- One half of a drone's hollow front leg. The other half meets it on the plane y = 0, and an antenna lies between them.
- Datum: middle of the opening for the leg's tenon, on the underside of the motor pod; z up, x away from the body; mm.
- Above the datum: an opening of 7.1 x 6.5 through a 1.2 floor, then a socket of the same size that ends at z = 5.6. Both halves share it. Toward the body, the socket's wall has a slot for the antenna's lead, 1.6 wide, from the floor up to z = 3.8.
- Antenna: 33 x 5 x 0.6, flat on y = 0, lower end near z = -43, leaning 10 degrees so that its foot is nearer the body. Its lead, 0.81 thick, leaves upward and toward the body.
- The leg ends at z = -46.5 on a glued rubber sole.
- The other half's section is 11 long at the joint, centred on x = 1.5 at the root, with the antenna's lean.
- Load: 22 N upward at the sole, shared by both halves.
- The antenna must radiate at 2.4 GHz.
- 600,000 a year.

Metal or carbon-filled plastic would screen the antenna, so this is plain PA6, which is also tough when a leg hits the ground. Split along the antenna's plane, the leg needs no long core: each half is an open tray that leaves its mould sideways, and the two are welded round the antenna.

The half is 4.5 mm deep with 1.4 mm walls, hollow down to 1.2 mm above the sole. It follows the 10 degree lean at a constant section.

At the top it carries its half of a tenon, 7 x 6.4 mm over both halves and 5.4 mm high. That passes the floor and stops 0.2 mm short of the socket's end. A 0.4 mm chamfer leads it in. A channel up into the tenon and a slot, 1.6 mm wide over both halves, let the antenna's lead out toward the body.

The part in FreeCAD (millimetres):

```python
"""Leg cover."""

from math import cos, radians, tan

import FreeCAD as App
import Part
from FreeCAD import Vector

WALL = 1.2
LEG_LONG = 46.5
LEG_LEAN = 10
LEG_SECTION = (11, 9)
LEG_OUT = 1.5  # outboard of its tenon, so that the folded leg clears the hinge of the drone's rear arm
TENON, COAX_SLOT = (7, 6.4, 5.4), 1.6  # through the pod cover into a socket in the arm
LEAD_IN = 0.4


def both(half):
    return [(x, -y) for x, y in half] + half[::-1]


def rim(points, z=0, r=1, inset=0):
    """A closed outline at height z with corners of radius r, moved inward by inset."""
    corners = [Vector(x, y, z) for x, y in points]
    arcs = []
    for k, p in enumerate(corners):
        a = (p - corners[k - 1]).normalize()
        b = (corners[(k + 1) % len(corners)] - p).normalize()
        turn = a.getAngle(b)
        inward = Vector(0, 0, 1).cross(a + b).normalize()
        p = p + inward * (inset / cos(turn / 2))
        radius = max(r - inset, 0.2)
        run = radius * tan(turn / 2)
        arcs.append((p - a * run, p + inward * (radius * (1 / cos(turn / 2) - 1)), p + b * run))
    edges = []
    for k, arc in enumerate(arcs):
        edges += [Part.LineSegment(arcs[k - 1][2], arc[0]).toShape(), Part.Arc(*arc).toShape()]
    return Part.Wire(edges)


def slab(x0, x1, y0, y1, z0, z1):
    return Part.makeBox(x1 - x0, y1 - y0, z1 - z0, Vector(x0, y0, z0))


def leg_middle(z):
    return LEG_OUT + z * tan(radians(LEG_LEAN))


def leg_section(z, inset=0):
    long, wide = LEG_SECTION
    x = leg_middle(z)
    return rim(both([(x - long / 2, 1.6), (x - long / 4, wide / 2), (x + long / 4, wide / 2), (x + long / 2, 1.6)]), z, 1.5, inset)


def leg_body():
    """The hollow leg with its tenon, before it is split round the antenna. The antenna's lead leaves by a slot in the tenon."""
    long, wide, high = TENON
    leg = Part.makeLoft([leg_section(0), leg_section(-LEG_LONG)], True, True)

    half = [(long / 2 - 0.04, -wide / 2), (long / 2, 0), (long / 2 - 0.04, wide / 2)]
    points = [Vector(x, y, 0) for x, y in half + [(-x, y) for x, y in half[::-1]]]
    tenon = Part.Face(Part.makePolygon(points + points[:1])).extrude(Vector(0, 0, high))
    top_edges = [e for e in tenon.Edges if abs(e.CenterOfMass.z - high) < 1e-4]
    tenon = tenon.makeChamfer(LEAD_IN, top_edges)

    hollow = Part.makeLoft([leg_section(-2, 1.4), leg_section(WALL - LEG_LONG, 1.4)], True, True)
    slot = slab(-1.5, 1.5, -1.2, 1.2, -3, high - 1.8).fuse(
        slab(-long, 0, -COAX_SLOT / 2, COAX_SLOT / 2, WALL, high - 1.8)
    ).removeSplitter()
    return leg.fuse(tenon).cut(hollow).cut(slot)


result = leg_body().common(slab(-30, 30, 0, 20, -60, 20))
Part.show(result)
```
